- Fills the space between the end of a coil's outermost winding and the coil's end face, and passes the end thrust on. Needed: 12,000 a year.
- Datum: the coil's vertical centreline and its end face.
- Winding: ends 25.5 from the end face and is 11 thick.
- Under both: the next winding along the sides, and sticks at front and back, which hold a 9.5 deep air duct open. Whatever is pulled taut over these touches, in each quarter, circles (x, y, radius): 40.5, 63.4, 37.5; 40.5, 73.1, 37.3; 48.4, 91.9, 28.1; 56.4, 111.4, 18.1; 64.9, 133.4, 5.6.
- Two pressing blocks bear on the end face, each 38.1 wide and 220 long, centred 66 left and right.
- A tight tape wrap comes over the outside, from 6 below the end face onward, and needs a level bed with the winding.
- Thrust in a short circuit: 4 kN. Hot spots near 190 °C; varnished with the coil.

Thrust arrives only under the two blocks, but the tape needs support all the way round. So the piece is a closed ring that fills the whole space: 25.5 high and 11 thick, flush with the winding outside.

Aramid strip stands the heat, and can be wound in beside the conductor on the same machine. It then takes the taut outline by itself, corners included, with no mould or cut shape, and varnish bonds the turns.

The blocks reach 85 from the centreline and the ring's sides start at 78, so they overlap by 7. Counting only the straight 127 of each side, that is 1,790 mm² under both blocks. If this ring took all 4 kN, it would see 2.2 MPa, which is light for tightly wound, varnished aramid.

The model, in FreeCAD:

```python
"""Outer primary collar."""

import FreeCAD as App
import Part
from FreeCAD import Vector
from math import acos, atan2, hypot, sqrt

LEG_W = 85
STACK = 120
WINDOW_H = 332
LAMINATE = 3.18  # 1/8 in glass polyester
YOKE_GAP = 2  # over the upper blocks: the yoke seats on the legs, and the tie rods draw the clamps down to the coils
BLOCK_H = 27
COIL_H = WINDOW_H - YOKE_GAP - 2 * BLOCK_H
TURN_PITCH = 7.5
LAST_LAYER_TURNS = 30
OUTER_H = LAST_LAYER_TURNS * TURN_PITCH
OUTER_MARGIN = (COIL_H - OUTER_H) / 2  # the outer primary is shorter, and centred: on tap 1 it has no end thrust
BAR_T = 6.35
DUCT = BAR_T + LAMINATE
WEDGE_T = 6.35
TUBE_PLAY = 1
TUBE_R = 3
TUBE_STICK_D, CORNER_STICK_D = DUCT, 11.11  # 3/8 and 7/16 in
LAYERS = [
    ("tube", 2, None),
    ("inner secondary", 10, TUBE_STICK_D),  # turns 1 to 15 of the sheet
    ("outer secondary", 10, CORNER_STICK_D),  # turns 16 to 30
    ("barrier", 1.5, CORNER_STICK_D),
    ("inner primary", 11, None),  # turns 1 to 66 of the wire, in two layers
    ("outer primary", 11, CORNER_STICK_D),  # turns 67 to 126, in two more
    ("band", 0.5, None),  # glass tape, half lapped, over all the turns and onto both collars
]


def coil_build():
    """The rounds (x, y, radius) over which each layer lies in one quarter of the coil, from its side to its front: inside and outside."""
    rounds, inside, outside = [(LEG_W / 2 + TUBE_PLAY - TUBE_R, STACK / 2 + WEDGE_T - TUBE_R, TUBE_R)], {}, {}
    for layer, build, stick in LAYERS:
        if stick:
            x, y, r = rounds[-1]
            rounds = [*rounds, (x + sqrt((stick - DUCT) * (2 * r + DUCT)), y + r + DUCT - stick / 2, stick / 2)]
        inside[layer] = rounds
        outside[layer] = rounds = [(x, y, r + build) for x, y, r in rounds]
    return inside, outside


INNER_ROUNDS, OUTER_ROUNDS = coil_build()


def taut_outline(rounds):
    """What a turn encloses that is pulled tight over rounds: an arc on each, and straight from one to the next."""
    half = rounds + [(-x, y, r) for x, y, r in reversed(rounds)]
    rounds = half + [(-x, -y, r) for x, y, r in half]
    leaves = [
        atan2(v - y, u - x) - acos((r - s) / hypot(u - x, v - y))
        for (x, y, r), (u, v, s) in zip(rounds, rounds[1:] + rounds[:1])
    ]
    arcs = [
        Part.Arc(Part.Circle(Vector(x, y, 0), Vector(0, 0, 1), r), start, end)
        for (x, y, r), start, end in zip(rounds, leaves[-1:] + leaves[:-1], leaves)
    ]
    edges = []
    for arc, following in zip(arcs, arcs[1:] + arcs[:1]):
        edges.append(arc.toShape())
        edges.append(Part.LineSegment(arc.EndPoint, following.StartPoint).toShape())
    return Part.Face(Part.Wire(edges))


layer = "outer primary"
height = OUTER_MARGIN

outer = taut_outline(OUTER_ROUNDS[layer]).extrude(Vector(0, 0, height))
inner = taut_outline(INNER_ROUNDS[layer]).extrude(Vector(0, 0, height))

result = outer.cut(inner)
Part.show(result)
```
